- Takes the drive from a small servo motor to the first wheel of its gear train, at 5:1.
- Datum: the motor's front face, z 0. A nose of 5 mm diameter stands up to z 0.8.
- Motor shaft: 1.2 mm diameter, plain, ending at z 3.5.
- Wheel: 45 teeth, module 0.3, 20°, profile shift −0.4; axis 8.1 mm away; z 2.4 to 3.4, and it can float up 0.15 mm.
- The pinion turns in a 4 mm hole.
- Torque up to 21 mN m, reversing; about 23,600 rpm at the highest supply.
- Greased, −10 to 50 °C.
- 1,500 a year.

Nine teeth follow from the 5:1 ratio. A profile shift of +0.4 matches the wheel and thickens the roots, which so small a gear needs. The tips measure 3.54 mm and clear the hole by 0.23 mm.

The shaft has no flat or key, so the bore must grip. It is 1.19 mm, a light press, with retaining compound. The pinion is 2.3 mm long although the wheel is only 1 mm wide, because the extra length is grip: 35 N at the shaft's surface, over 7.9 mm² between the chamfers, is 4.4 MPa. It ends flush with the shaft and stays 0.4 mm off the motor's nose.

Only 0.5 mm of steel lies between bore and tooth root. I use tempered 42CrMo4 and leave it unhardened after cutting, so that the reamed bore keeps its size. The blank is turned, drilled and reamed, then hobbed straight through.

The model, in FreeCAD:

```python
"""Motor pinion. Its lower end lies on z = 0, which is 1.2 mm above the motor's front face."""

import math
import FreeCAD as App
import Part
from FreeCAD import Vector


class Gear:
    def __init__(self, module, teeth, shift, backlash=0.02):
        self.module = module
        self.teeth = teeth
        self.shift = shift
        self.backlash = backlash


PRESSURE_ANGLE, SHIFT, ROOT_ROUND = 20, 0.4, 0.5
MOTOR_PINION = Gear(0.3, 9, SHIFT)


def tip_d(gear):
    return gear.module * (gear.teeth + 2 + 2 * gear.shift)


def root_d(gear):
    return tip_d(gear) - 4.5 * gear.module


LIGHT_PRESS = 0.01
NICK = 0.1
MOTOR_SHAFT_D = 1.2
MOTOR_PINION_L = 2.3
MOTOR_PINION_BORE = MOTOR_SHAFT_D - LIGHT_PRESS


def edges_at(part, z):
    return [e for e in part.Edges if abs(e.BoundBox.ZMin - z) < 1e-4 and abs(e.BoundBox.ZMax - z) < 1e-4]


def tooth_gaps(gear, play=0):
    """All the round-bottomed gaps of an involute gear, with a tooth on +x; with play, the keys of a hole that fits it."""
    alpha, pitch_r = math.radians(PRESSURE_ANGLE), gear.module * gear.teeth / 2
    base_r, floor_r, top_r = pitch_r * math.cos(alpha), root_d(gear) / 2 + play, tip_d(gear) / 2 + 0.04
    start_r = max(base_r, floor_r + ROOT_ROUND * gear.module)
    thickness = gear.module * (math.pi / 2 + 2 * gear.shift * math.tan(alpha)) - gear.backlash + 2 * play

    def flank(r, side):
        roll = math.acos(base_r / r)
        half = math.pi / gear.teeth - (thickness / (2 * pitch_r) + math.tan(alpha) - alpha - math.tan(roll) + roll)
        return Vector(r * math.cos(half), side * r * math.sin(half), 0)

    low, high = [
        Part.Arc(flank(start_r, side), flank((start_r + top_r) / 2, side), flank(top_r, side)).toShape()
        for side in (-1, 1)
    ]
    floor = Part.Arc(flank(start_r, -1), Vector(floor_r, 0, 0), flank(start_r, 1)).toShape()
    peak = Vector(top_r + gear.module, 0, 0)
    outer = [
        Part.LineSegment(flank(top_r, -1), peak).toShape(),
        Part.LineSegment(peak, flank(top_r, 1)).toShape(),
    ]
    gap = Part.Face(Part.Wire([low] + outer + [high, floor]))
    return [gap.rotated(Vector(0, 0, 0), Vector(0, 0, 1), (i + 0.5) * 360 / gear.teeth) for i in range(gear.teeth)]


pinion = Part.makeCylinder(tip_d(MOTOR_PINION) / 2, MOTOR_PINION_L)
pinion = pinion.cut(Part.makeCylinder(MOTOR_PINION_BORE / 2, MOTOR_PINION_L))
pinion = pinion.makeChamfer(NICK, edges_at(pinion, 0))
# Turn the seam of the blank into a gap, so that it splits no tooth tip
pinion = pinion.rotated(Vector(0, 0, 0), Vector(0, 0, 1), 180 / MOTOR_PINION.teeth)
for gap in tooth_gaps(MOTOR_PINION):
    pinion = pinion.cut(gap.extrude(Vector(0, 0, MOTOR_PINION_L)))

result = pinion
Part.show(result)
```
